The camera mast of a tracked robot stands on a 3 mm steel deck, too thin to hold it alone. Design the reinforcement under the deck. Positions are from the mast's axis, x to the rear, y to the side.
- Two cross ribs of steel, 28 deep, have their facing sides at x = −82 and +82.
- Six M8 screws with 16 mm washers come up from below, through you and the deck into the mast's foot: (−8, ±30), (40, ±30), (−62, ±34).
- A cable passes at (16, 0) in a rubber grommet whose lip, 40 across, stands 2 below the deck.
- The mast rocks with 100 Nm in any direction, over and over.
- Dry side of a painted body; 100 needed yearly.

A mast that rocks has to pull on the ribs, not on the thin deck. The doubler is therefore a plate that fills the whole 164 mm between them and is welded to both, and to the deck. It is S235 like its neighbours, cut by laser.

Fore and aft, 100 Nm over 102 mm between the outer screw rows is 0.98 kN a row. Carried to the ribs, that bends the plate with 26 Nm at the rear row. There 102 mm of width remain beside the holes, and 10 mm of thickness gives 15 MPa. Sideways, the screws twist the plate between the ribs. The front rib takes 59 of the 100 Nm, which is 13 MPa of shear in a section of 140 by 10. Both are low enough for endless rocking.

The plate is 140 wide, which leaves 36 beyond the outermost screws. The cable hole is 52, so the grommet's lip has 6 all round, and 7.9 of metal stays between it and the nearest screw holes. Those are 9 mm, drilled in line with the deck's after welding.

CAD program (CadQuery, mm):

```python
"""Deck doubler. Takes the mast's screws, and leads its moment into both ribs.
The mast's axis is at x = 205, y = 0; the deck's underside is at z = 0."""

import cadquery as cq

DECK_RIB_XS = (118, 292)
DECK_RIB_T = 10
DOUBLER_W = 70
DOUBLER_T = 10
DOUBLER_HOLE = 52
MAST_X = 205
CLEAR = {3: 3.4, 4: 4.5, 5: 5.5, 6: 6.6, 8: 9, 10: 11, 12: 13.5, 16: 18}
SIDES = (-1, 1)

MAST_SCREWS = [(x, side * 30) for x in (-8, 40) for side in SIDES] + [(-62, side * 34) for side in SIDES]
MAST_CABLE_HOLE = (16, 0)

x0 = DECK_RIB_XS[0] + DECK_RIB_T / 2
x1 = DECK_RIB_XS[1] - DECK_RIB_T / 2

result = (
    cq.Workplane("XY")
    .moveTo((x0 + x1) / 2, 0)
    .rect(x1 - x0, 2 * DOUBLER_W)
    .extrude(-DOUBLER_T)
    .cut(
        cq.Workplane("XY")
        .pushPoints([(MAST_X + x, y) for x, y in MAST_SCREWS])
        .circle(CLEAR[8] / 2)
        .extrude(-DOUBLER_T)
    )
    .cut(
        cq.Workplane("XY")
        .moveTo(MAST_X + MAST_CABLE_HOLE[0], MAST_CABLE_HOLE[1])
        .circle(DOUBLER_HOLE / 2)
        .extrude(-DOUBLER_T)
    )
)
```
